This is the body of a pocket compass, 20,000 a year; heights are from the table, radii from its axis. Inside it takes a 32 mm dial whose flat underside, 22.6 mm across, lies at 1.7 mm and has a 1 mm hole at radius 10.8 mm to fix north, and a 32 mm window whose top is at 9.5 mm and is clamped by a ring with an M34 × 0.35 female thread between 7.6 and 8.5 mm, which may sit 0.3 mm higher or lower. A 1.9 mm pivot rivet passes through the centre with a head 0.4 mm high underneath, and on the north side a chain mount with a 4 mm round face and a 2 mm soft shank sits at radius 16.85 mm and height 4.5 mm, where it must not turn under a 15 N pull or a 50 N thumb push.

A thin cup with many small features suits the press, so the case is drawn from 0.8 mm brass C260, restruck and pierced, and only its thread is cut. At 34 mm outside, the bore is 32.4 mm and leaves the dial and window 0.2 mm a side.

The floor is raised 0.9 mm, which puts the dial at 1.7 mm and keeps the rivet head 0.5 mm off the table. A half-sheared pip, 0.9 mm across and 0.35 mm high, enters the dial's hole.

The rim stops at 9.1 mm, 0.4 mm below the window's top, so the clamp always lands on the window. The 2 mm thread leaves about 0.6 mm of wall, and a 0.25 mm chamfer starts it.

The chain mount gets a flat pressed 0.15 mm deep, which is 4.5 mm wide and so seats the whole 4 mm face. Its hole is a 2.1 mm square with 0.6 mm corners: the soft shank is upset into it and can't turn.

The part in FreeCAD (millimetres):

```python
"""Case."""

import FreeCAD as App
import Part
from FreeCAD import Vector
from math import radians, sin, tan

CASE_D = 34
CASE_CORNER = 1.2  # as tight as the sheet restrikes
CASE_H, CASE_T = 9.1, 0.8  # rim and sheet
LEAD_IN = 0.25
PANEL_D, PANEL_H, PANEL_SLOPE, PANEL_R = 24.5, 0.9, 30, 1  # the floor is raised to seat the dial
PIP_D, DENT_D, PIP_H = 0.9, 1, 0.35  # half sheared from the floor, it keys the dial by its north dot
FLAT_DEPTH, FLAT_H, FLAT_RUNOUT = 0.15, 6.5, 0.3  # seat for the pendant
DOT_AT = 10.8
CENTRE_HOLE = 2
PENDANT_Z = 4.5
SHANK_W = 2.1
SHANK_R = 0.6


def cup(wall, height):
    """The room inside the case up to a height, grown by a wall."""
    inset = CASE_T - wall
    rim, seat = CASE_D / 2 - inset, PANEL_H + inset
    crest = PANEL_D / 2 - wall * tan(radians(PANEL_SLOPE / 2))
    root = crest + PANEL_H / tan(radians(PANEL_SLOPE))
    bends = {(crest, seat): PANEL_R + inset, (root, inset): PANEL_R + wall, (rim, inset): CASE_CORNER - inset}
    corners = [Vector(x, 0, z) for x, z in [(0, seat), *bends, (rim, height), (0, height)]]
    section = []
    start = corners[0]
    for before, corner, after, radius in zip(corners, corners[1:], corners[2:], bends.values()):
        back = (before - corner).normalize()
        ahead = (after - corner).normalize()
        half = back.getAngle(ahead) / 2
        reach = radius / tan(half)
        middle = corner + (back + ahead).normalize() * (radius / sin(half) - radius)
        end = corner + back * reach
        section.append(Part.LineSegment(start, end).toShape())
        start = corner + ahead * reach
        section.append(Part.Arc(end, middle, start).toShape())
    section += Part.makePolygon([start, *corners[-2:], corners[0]]).Edges
    room = Part.Face(Part.Wire(section)).revolve(Vector(0, 0, 0), Vector(0, 0, 1), 360)
    flat = Part.Face(
        Part.makePolygon(
            [
                Vector(-rim + FLAT_DEPTH, -rim, 0),
                Vector(-rim + FLAT_DEPTH, -rim, FLAT_H),
                Vector(-rim - FLAT_DEPTH, -rim, FLAT_H + 2 * FLAT_RUNOUT),
                Vector(-rim - FLAT_DEPTH, -rim, 0),
                Vector(-rim + FLAT_DEPTH, -rim, 0),
            ]
        )
    ).extrude(Vector(0, 2 * rim, 0))
    dot = Part.makeCylinder((DENT_D if wall else PIP_D) / 2, PIP_H, Vector(-DOT_AT, 0, seat))
    return room.cut(flat).cut(dot)


case = cup(CASE_T, CASE_H).cut(cup(0, CASE_H))
top = max(case.Faces, key=lambda face: face.CenterOfMass.z)
case = case.makeChamfer(LEAD_IN, top.OuterWire.Edges)

centre_hole = Part.makeCylinder(CENTRE_HOLE / 2, CASE_H)
shank = Part.makeBox(CASE_D, SHANK_W, SHANK_W, Vector(-CASE_D, -SHANK_W / 2, PENDANT_Z - SHANK_W / 2))
shank = shank.makeFillet(SHANK_R, [e for e in shank.Edges if abs(e.tangentAt(e.FirstParameter).x) > 0.9])

result = case.cut(centre_hole).cut(shank)
Part.show(result)
```
